A child climbs to the upper bunk on three of these, often barefoot, and an adult will too. Yearly need: 6,000.

The tread spans two upright stiles with 300 mm clear between them. Each stile is 66 mm deep from front to back and 22 thick, and can be housed 6 mm deep to your section, with 0.5 mm of play in height. The bed's side rail runs directly behind the stiles, so nothing may stand out at the back.

A 7 x 60 mm connector screw comes through each stile on the tread's mid-height, 14 mm in front of its middle line, and reaches 44 mm into the tread.

Design for 1,000 N from one foot, anywhere along the tread.

Bare feet want a broad, round-edged step, so the section is 58 x 22 mm with 8 mm radii on all four long edges. It stays inside the stiles' 66 mm depth.

With 1,000 N at mid-span, the bending moment is 76.5 Nm. The rounded section has 4,250 mm³, which gives 18 MPa in pine.

The piece is 312 mm long, so 6 mm at each end sits in the stile's housing. The foot's weight then passes from wood to wood and the screws only keep the stiles from spreading. A foot hard against one stile puts nearly all of the load on that 6 mm, so that is where to test it.

The 22 mm thickness also leaves 8.5 mm of wood above and below the screw's 5 mm pilot, which is 45 mm deep. The tread is cut from round-edged stock, so only the two end holes remain to be made.

The model, in FreeCAD:

```python
"""Tread."""

import FreeCAD as App
import Part
from FreeCAD import Vector

THICK = 22
LADDER_W = 300
TREAD_T = 22
TREAD_W = 58
TREAD_EDGE = 8
HOUSING_DEPTH = 6
TREAD_L = LADDER_W + 2 * HOUSING_DEPTH
TREAD_FIX = 14  # the screw lies before the tread's middle
SHORT_SCREW = 60
PILOT_D = 5
SPARE = 1
TREAD_PILOT = SHORT_SCREW - THICK + HOUSING_DEPTH + SPARE


def board(length, width, height, edge):
    """Planed stock with eased edges, along x."""
    stock = Part.makeBox(
        length, width, height, Vector(-length / 2, -width / 2, -height / 2)
    )
    long_edges = [e for e in stock.Edges if e.BoundBox.XLength > length / 2]
    return stock.makeFillet(edge, long_edges)


result = board(TREAD_L, TREAD_W, TREAD_T, TREAD_EDGE)
for end in (-1, 1):
    pilot = Part.makeCylinder(
        PILOT_D / 2,
        TREAD_PILOT,
        Vector(end * TREAD_L / 2, -TREAD_FIX, 0),
        Vector(-end, 0, 0),
    )
    result = result.cut(pilot)

Part.show(result)
```
